Air cylinders leave the factory with two open ports, and dirt in either one would damage the seals. Each port needs a closure for transport and storage only.

- The port is an Rp 1/8 thread with crests at 8.6 mm diameter, more than 7 mm deep. Its mouth is countersunk to 10.4 mm.
- It lies in a flat 14.4 mm wide. Along the cylinder, the flat reaches 6.5 mm from the port's centre on the nearer side.
- The closure is pushed in by hand, stays in when the box is shaken, and is pulled out by hand.
- It must not leave chips in the thread.
- It holds no pressure.
- 40,000 a year, and it is thrown away after use, so pennies matter.

Soft LDPE gives way to the thread instead of scraping chips from it, and moulding suits a throwaway piece at 40,000 a year.

The shank is 5 mm long and tapers at 2.5 degrees a side, from 8.9 mm under the flange to about 8.5 mm at its end. It enters the 8.6 mm crests freely and wedges in those within 3.4 mm of the face. The same taper lets it leave the mould.

A 12 mm flange, 1.1 mm thick, covers the 10.4 mm countersink, stays within the flat and gives the fingers an edge to pull. The shank is hollow from the outside, with walls of about 1.2 mm and a 1 mm floor. It therefore yields as it wedges, uses little plastic and cools quickly.

The part in CadQuery (millimetres):

```python
"""Port plug. The flange's underside on z = 0."""

from math import radians, tan
import cadquery as cq

EDGE = 0.3  # broken edges and small lead-ins
PORT_DRILL = 8.6
PLUG_FLANGE_D = 12
PLUG_FLANGE_T = 1.1
PLUG_HOLE_D = 6.5
PLUG_WALL = 1
PLUG_SHANK_D = PORT_DRILL + 0.3
PLUG_SHANK_L = 5
PLUG_DRAFT = 2.5

draft, floor = PLUG_SHANK_L * tan(radians(PLUG_DRAFT)), PLUG_WALL - PLUG_SHANK_L
hole, shank, flange = PLUG_HOLE_D / 2, PLUG_SHANK_D / 2, PLUG_FLANGE_D / 2
section = (
    cq.Sketch()
    .polygon([(0, -PLUG_SHANK_L), (shank - draft, -PLUG_SHANK_L), (shank, 0), (flange, 0), (flange, PLUG_FLANGE_T),
              (hole, PLUG_FLANGE_T), (hole - draft, floor), (0, floor), (0, -PLUG_SHANK_L)])
    .vertices("not <X")
    .fillet(EDGE)
    .reset()
)
plug = cq.Workplane("XZ").placeSketch(section).revolve(360, (0, 0, 0), (0, 1, 0))

result = plug
```
